A strut's rod is held to its top plate through two soft cushions, one on each face, so that the rod can tilt as the suspension arm swings. Heights count from the plate's face.

- The plate is 7 mm thick with a 28 mm bore. A 20 mm steel sleeve runs through it and must not touch it.
- A dished washer closes the other side. Its flat, 31 mm across, ends up 11 mm from the plate; from there it slopes back 3.5 mm toward the plate at its 52 mm rim.
- The joint must be free of rattle when unloaded.
- The upper cushion holds 7.5 kN when the wheel hangs, and far more for an instant in hard drops. The lower one takes up to 16 kN from the bump stop.
- Free room is 64 mm across, the bore of the spring's upper seat, which is slipped on over the lower cushion.
- Outdoors, -30 °C, mud and salt.
- 40,000 a year, two per strut.

The joint needs preload without a separate spring, so the rubber is moulded taller than its space. The crown is 13.5 mm high and sits at 11 mm, a squeeze of 2.5 mm or 19 %. From the 31 mm flat it slopes down to 7.5 mm at 52 mm across. That is exactly where the washer's rim lies, so the squeeze fades out toward the edge.

A collar 3.5 mm deep fills the space between the 20 mm sleeve and the 28 mm bore. It is half the plate's thickness, so two identical cushions meet in the middle and keep steel off steel.

The body is 55 mm across. A 3 mm radius at the plate gives the rubber somewhere to bulge. Natural rubber suits the cold and the repeated flexing. It is compression moulded and parted at its widest, with no undercut.

The model, in CadQuery:

```python
"""Cushion."""

import cadquery as cq

PLATE_T = 7
PLATE_BORE = 28
CUSHION_D, CUSHION_H, CUSHION_R = 55, 11, 3
CUSHION_SQUEEZE = 2.5  # its crown is moulded so much higher than it sits
WASHER_D = 52
WASHER_FLAT_D = 31
WASHER_DISH = 3.5
SPACER_D = 20


def section(*corners):
    """Half section for a revolve, from (diameter, z) corners."""
    return cq.Workplane("XZ").polyline([(d / 2, z) for d, z in corners]).close()


def rims(piece, *places):
    """The circular edges at the given (diameter, z)."""
    return piece.edges("%CIRCLE").filter(
        lambda e: any(abs(2 * e.radius() - d) + abs(e.Center().z - z) < 0.01 for d, z in places)
    )


crown = CUSHION_H + CUSHION_SQUEEZE
piece = section(
    (SPACER_D, -PLATE_T / 2),
    (PLATE_BORE, -PLATE_T / 2),
    (PLATE_BORE, 0),
    (CUSHION_D, 0),
    (CUSHION_D, CUSHION_H - WASHER_DISH - 0.5),
    (WASHER_D, CUSHION_H - WASHER_DISH),
    (WASHER_FLAT_D, crown),
    (SPACER_D, crown),
).revolve(360, (0, 0, 0), (0, 1, 0))
piece = rims(piece, (CUSHION_D, 0)).fillet(CUSHION_R)
piece = rims(piece, (CUSHION_D, CUSHION_H - WASHER_DISH - 0.5)).fillet(1.5)

result = piece
```
